Design the piston for an air cylinder with a hard anodised 40 mm H9 bore, 50,000 a year. Zero is the rod's shoulder, 15.96 mm across; distances run rearward.

The rod's end enters the piston: a 10.48 mm pilot to 2, an O-ring of 1.5 mm cord on an 8.1 mm root to 4.2, then M10 × 1.25 to 13. The joint is tightened to 20 N m.

Two identical elastic pads do the stopping. Each is 2 mm thick, with an 18 mm hole, a 27.7 mm foot and flanks leaning in 25 degrees. One foot rests at 0, facing forward, the other at 12, facing rearward. The rear wall is at 14 when the rod is in, and a 3 mm air hole in the bore, centred at 12.3, must stay open.

It also carries a 40 × 32 × 3 seal and a split magnet ring, 39 × 31 × 4. Stops reach 5 kN; side loads are guided elsewhere.

Low moving mass helps every stop, so this is aluminium 6061-T6. It is turned from bar, with lands, pilot bore and thread cut in one chucking so that rod and piston run true.

The piston is 14 mm long. Each pad sits in a dovetailed seat 1 mm deep and stands out by the other 1 mm. The lands are 39.8 mm, 0.2 to 0.3 mm under the bore, and run on grease without a wear ring, which relies on the outside guide. The seal groove is 3.6 mm wide and the magnet's 4.2 mm.

A 36 mm step over the rear 2 mm keeps the air hole open. Two flats on it, 32 mm apart, hold the piston for tightening.

About 7.2 mm of thread engages. It should strip near π × 10 × 7.2 × 0.75 × 160 MPa = 27 kN, against 10 kN of clamping. A tapered mouth on the 10.5 mm pilot bore lets the O-ring in uncut.

CAD program (build123d, mm):

```python
"""Piston, built forward from its rear end at z = 0. The rod's shoulder, the brief's zero, is at z = 13."""

import math
from build123d import *

BORE = 40
EDGE = 0.3  # broken edges
LEAD_ANGLE = 30  # of the tapers that seals pass
LEAD_SLOPE = math.tan(math.radians(LEAD_ANGLE))
SEAL_LEAD = 0.4  # a side: such a taper opens wider than the O-ring that enters it
SEAL_LEAD_L = SEAL_LEAD / LEAD_SLOPE
BLEND_R = 0.5  # in the corner where the step meets the land
BUMPER_OD = 28
BUMPER_SEAT = 1
DOVETAIL = 25  # degrees
DOVETAIL_R = 0.2  # in the seat's corner
PISTON_D = BORE - 0.2
PISTON_L = 14
PISTON_STEP_D = 36  # leaves the rear passage open
PISTON_STEP_L = 2
PISTON_FLATS = 32  # on the step, to tighten the piston by
PISTON_SEAL_ID = 32
PISTON_SEAL_GROOVE_W = 3.6  # filled to 82%
PISTON_SEAL_Z = 5.1  # middle
MAGNET_ID = 31
MAGNET_W = 4
MAGNET_GROOVE_W = MAGNET_W + 0.2
MAGNET_Z = 10.2  # middle
SPIGOT_THREAD = 10  # M10 x 1.25
SPIGOT_L = PISTON_L - BUMPER_SEAT  # ends flush with the piston
PILOT_D = 10.5  # centres the piston and is its gasket's bore
PILOT_DEPTH = 4.5  # in the piston
BASE = (Align.CENTER, Align.CENTER, Align.MIN)
CORNER = (Align.MIN, Align.MIN)


def disc(d, z, length, mode=Mode.ADD):
    """A round step or hole from z upward."""
    with Locations((0, 0, z)):
        Cylinder(d / 2, length, align=BASE, mode=mode)


def taper(lower_d, upper_d, z, length, mode=Mode.ADD):
    """A cone or conical hole from z upward."""
    with Locations((0, 0, z)):
        Cone(lower_d / 2, upper_d / 2, length, align=BASE, mode=mode)


def groove(inner_d, outer_d, z, width, root_r=0):
    """A groove round the axis, from z upward."""
    with BuildSketch(Plane.XZ) as section:
        with Locations((inner_d / 2, z)):
            Rectangle((outer_d - inner_d) / 2, width, align=CORNER)
        if root_r:
            fillet(section.vertices().group_by(Axis.X)[0], root_r)
    return section.sketch


def rims(part, *places):
    """The circular edges round the axis at the given (diameter, z)."""
    return [e for e in part.edges().filter_by(GeomType.CIRCLE) for d, z in places
            if abs(2 * e.radius - d) < 1e-3 and (e.arc_center - Vector(0, 0, z)).length < 1e-3]


def dovetail_r(height):
    """Radius of a bumper and its seat at a height above the seat's floor."""
    return BUMPER_OD / 2 - height * math.tan(math.radians(DOVETAIL))


with BuildPart() as piston:
    disc(PISTON_STEP_D, 0, PISTON_STEP_L)
    disc(PISTON_D, PISTON_STEP_L, PISTON_L - PISTON_STEP_L)
    chamfer(rims(piston, (PISTON_STEP_D, 0), (PISTON_D, PISTON_STEP_L), (PISTON_D, PISTON_L)), EDGE)
    fillet(rims(piston, (PISTON_STEP_D, PISTON_STEP_L)), BLEND_R)
    for root, middle, width in ((PISTON_SEAL_ID, PISTON_SEAL_Z, PISTON_SEAL_GROOVE_W), (MAGNET_ID, MAGNET_Z, MAGNET_GROOVE_W)):
        revolve(groove(root, BORE, middle - width / 2, width), Axis.Z, mode=Mode.SUBTRACT)
    with Locations(Location((0, 0, BUMPER_SEAT), (180, 0, 0)), Location((0, 0, PISTON_L - BUMPER_SEAT))):
        Cone(dovetail_r(0), dovetail_r(BUMPER_SEAT), BUMPER_SEAT, align=BASE, mode=Mode.SUBTRACT)
    fillet(rims(piston, (BUMPER_OD, BUMPER_SEAT), (BUMPER_OD, PISTON_L - BUMPER_SEAT)), DOVETAIL_R)
    # thread and pilot bore for the rod
    disc(SPIGOT_THREAD, 0, PISTON_L, Mode.SUBTRACT)
    chamfer(rims(piston, (SPIGOT_THREAD, BUMPER_SEAT)), EDGE)
    disc(PILOT_D, SPIGOT_L - PILOT_DEPTH, PILOT_DEPTH, Mode.SUBTRACT)
    taper(PILOT_D, PILOT_D + 2 * SEAL_LEAD, SPIGOT_L - SEAL_LEAD_L, SEAL_LEAD_L, Mode.SUBTRACT)
    with PolarLocations(PISTON_FLATS / 2, 2):
        Box(BORE, BORE, PISTON_STEP_L, align=(Align.MIN, Align.CENTER, Align.MIN), mode=Mode.SUBTRACT)

result = piston.part
```
